An upright shaft with a pinion at each end keeps a forklift's traversing head square on its two racks. One of these parts holds the bearing beside each pinion.

- It is welded to a flat upright plate, 170 wide, whose face is 46 from the shaft's axis. At the upper end that plate has a window for the gears, 132 wide and in the middle, which starts level with this part's face.
- Bearing: outside diameter 80, width 18. Its face toward the pinion must be level with this part's face.
- The rack passes 4 mm beyond that face, so nothing may stand out there. Its screw heads stand 10 mm out of it, toward this part, and pass 103 mm from the upright plate; this part must end short of them.
- The bearing must be stopped from moving toward the middle of the shaft.
- Radial load: up to 15 kN.
- The two seats must be in line after the head is welded.
- 240 a year.

Welding moves things by more than a bearing allows, so the seat can't be finished on the loose part. The plate is laser-cut from 25 mm S355 and welded in, and both seats are then bored in line on the finished head.

The seat is 79.98 in diameter and 18 deep from the pinion's side, so the bearing ends level with the face and the rack passes freely. The other 7 mm is a lip with a 70 mm hole, which stops the outer ring and clears the shaft.

The plate is 170 wide, to use the whole weld length, and reaches 100 mm out, which leaves 14 mm of steel beyond the seat and 3 mm to the rack's screw heads. The load bends it at the weld with 15 kN × 46 mm = 0.7 kN·m, about 6 MPa in the plate. The weld has less to hold by: on the pinion's side the window leaves only (170 − 132) / 2 = 19 mm at each end. Both plates therefore get a fillet of 5 mm throat along all 170 mm on the side toward the middle of the shaft, and along those 19 mm at each end on the pinion's side. Its section modulus is 5 × (2 × 170³ − 132³) / (6 × 170) = 36,900 mm³, so the weld bends at about 19 MPa, which is still low. On the pinion's side the fillets stand 7 mm out of the face, but close to the upright plate, 75 mm short of the rack. The upper plate must be welded before the two roller brackets below it, which leave a gap of under 10 mm: room for the fillet, but not for a torch. The outer corners are rounded at 30 mm.

The model, in build123d:

```python
"""Bearing plate. z = 0 is its face toward the pinion; the upright plate's face is at x = -118, and the shaft's axis at x = -164."""

from build123d import *

MODULE = 4
THROUGH = 3000  # longer than any piece
HEAVY_T = 25
SHAFT_BEARING = (40, 80, 18)
RACK_X = -240
RACK_SIZE = 40
RACK_PITCH_X = RACK_X + RACK_SIZE - MODULE
HEAD_W = 200
HEAD_T = 15
HEAD_IN = HEAD_W / 2 - HEAD_T
HEAD_BACK_X = -118
PINION_TEETH = 20
SHAFT_X = RACK_PITCH_X + MODULE * PINION_TEETH / 2
BEARING_PLATE_X = -218


def sketch(plane, *corners):
    """A polygon on that plane; a corner (u, v, r) is rounded."""
    if sum(a[0] * b[1] - b[0] * a[1] for a, b in zip(corners, corners[1:] + corners[:1])) < 0:
        corners = corners[::-1]
    face = Face(Wire.make_polygon([c[:2] for c in corners]))
    for u, v, radius in (c for c in corners if len(c) == 3):
        face = face.fillet_2d(radius, [face.vertices().sort_by_distance((u, v))[0]])
    return plane * face


def plan(*corners):
    return sketch(Plane.XY, *corners)


def across(corners, k):
    """The corners, and after them their mirror image in coordinate k."""
    return [*corners, *(tuple(-v if i == k else v for i, v in enumerate(c)) for c in corners[::-1])]


def disc(places, d, start, end, mode=Mode.ADD):
    """A cylinder from start to end along z of each place."""
    with Locations(*[at * Pos(0, 0, (start + end) / 2) for at in places]):
        Cylinder(d / 2, end - start, mode=mode)


def holes(plane, points, d):
    disc([plane.location * Pos(*p) for p in points], d, -THROUGH, THROUGH, Mode.SUBTRACT)


with BuildPart() as plate:
    _, seat, width = SHAFT_BEARING
    extrude(plan(*across([(BEARING_PLATE_X, HEAD_IN, 30), (HEAD_BACK_X, HEAD_IN)], 1)), -HEAVY_T)
    holes(Plane.XY, [(SHAFT_X, 0)], seat - 10)
    disc([Pos(SHAFT_X, 0)], seat - 0.02, -width, 0, Mode.SUBTRACT)

result = plate.part
```
